An upright shaft turns a disc of stored welding tools. Heights are from the lower bearing's lower face.

- Bearings: two of 40 x 80 x 18 mm, at 0 to 18 and 347 to 365 mm.
- Disc hub: bore 40.06 mm, resting on the upper bearing from 365 mm up, with a 12 mm cross pin at 393 mm.
- Gearmotor: hollow shaft with a 30 mm bore, from -80 to -21 mm. It drives through an 8 x 7 x 50 mm parallel key centred at -50 mm.
- Torque: 110 N m, 330 N m peak.
- Load: 200 kg of tools, at worst in eight neighbouring places 520 mm out, which gives 846 N m of tilting at the hub.
- Our lathe takes just under 500 mm.
- Slow turning, indoors. 30 a year.

Tilting, not torque, sizes this shaft. At the upper bearing, 846 N m in a 40 mm section gives 135 MPa, which plain C45 carries without heat treatment. It is turned at both ends of 48 mm bright bar; the middle keeps the bar's own surface.

That middle leaves a shoulder against each bearing, so the shaft is located both ways without rings. The journals are ground to 40.02 mm for a light press in the bearings. The upper one runs on 50 mm into the hub, and its pin hole is drilled only 11.5 mm. Reamed to 12 mm in the shaft alone, it could miss the hub's: the bearing under the hub may be 0.12 mm narrow, and the hub's hole then sits that much too low for the pin. So the hub's designer is asked for an 11.5 mm hole too, and both are reamed to 12 mm together once the hub rests on its bearing. The 0.25 mm left all round is enough to take up the 0.12 mm. From then on shaft and hub stay a pair.

Below, a 29.97 mm stub slides into the gearmotor. Its keyway is 4 mm deep. At 330 N m the stub, counted as only the 26 mm left beside its keyway, twists at 96 MPa, and the key presses on the shaft with about 131 MPa.

The whole is 493 mm long, within the lathe's reach.

The model, in OpenSCAD:

```openscad
// Disc shaft. z = 0 is the floor; the lower bearing's lower face is at z = 1025.

$fn = 192;

BEARING_FIT = 0.02;
STAND_Z = [95, 660, 1005];
DECK_T = 20;
DISC_SHAFT_D = 48;
DOWEL_D = 12;
REAMING_STOCK = 0.5;  // left in the pin hole, which is reamed together with the hub's at assembly
DISC_STUB_D = 30;
DISC_KEY = [8, 7, 50];
DISC_KEY_FLOOR = 11;
PEDESTAL_LENGTH = 365;
PEDESTAL_BEARING = [40, 80, 18];

STAND_TOP = STAND_Z[2] + DECK_T;
HUB_Z = STAND_TOP + PEDESTAL_LENGTH;
DISC_SHAFT_Z = [STAND_Z[2] - 58, HUB_Z + 50];
PIN_Z = HUB_Z + 28;
DISC_KEY_Z = STAND_Z[2] - 30;
DISC_JOURNAL = PEDESTAL_BEARING[0] + BEARING_FIT;
DISC_SHAFT_PROFILE = [
    [0, DISC_SHAFT_Z[0]],
    [DISC_STUB_D - 2, DISC_SHAFT_Z[0]],
    [DISC_STUB_D - 0.03, DISC_SHAFT_Z[0] + 1],
    [DISC_STUB_D - 0.03, STAND_Z[2]],
    [38, STAND_Z[2]],
    [DISC_JOURNAL, STAND_Z[2] + 1],
    [DISC_JOURNAL, STAND_TOP + PEDESTAL_BEARING[2]],
    [DISC_SHAFT_D, STAND_TOP + PEDESTAL_BEARING[2]],
    [DISC_SHAFT_D, HUB_Z - PEDESTAL_BEARING[2]],
    [DISC_JOURNAL, HUB_Z - PEDESTAL_BEARING[2]],
    [DISC_JOURNAL, DISC_SHAFT_Z[1] - 1],
    [38, DISC_SHAFT_Z[1]],
    [0, DISC_SHAFT_Z[1]]
];


// Revolves [diameter, z] about z.
module turned(profile) {
    rotate_extrude()
        polygon([for (p = profile) [p[0] / 2, p[1]]]);
}

module disc_key() {
    translate([DISC_KEY_FLOOR, 0, DISC_KEY_Z])
        rotate([0, 90, 0])
            hull()
                for (side = [-1, 1])
                    translate([side * (DISC_KEY[2] - DISC_KEY[0]) / 2, 0, 0])
                        cylinder(d = DISC_KEY[0], h = DISC_KEY[1]);
}

module pin_hole() {
    translate([20, 0, PIN_Z])
        rotate([0, -90, 0])
            cylinder(d = DOWEL_D - REAMING_STOCK, h = 42);
}


difference() {
    turned(DISC_SHAFT_PROFILE);
    disc_key();
    pin_hole();
}
```
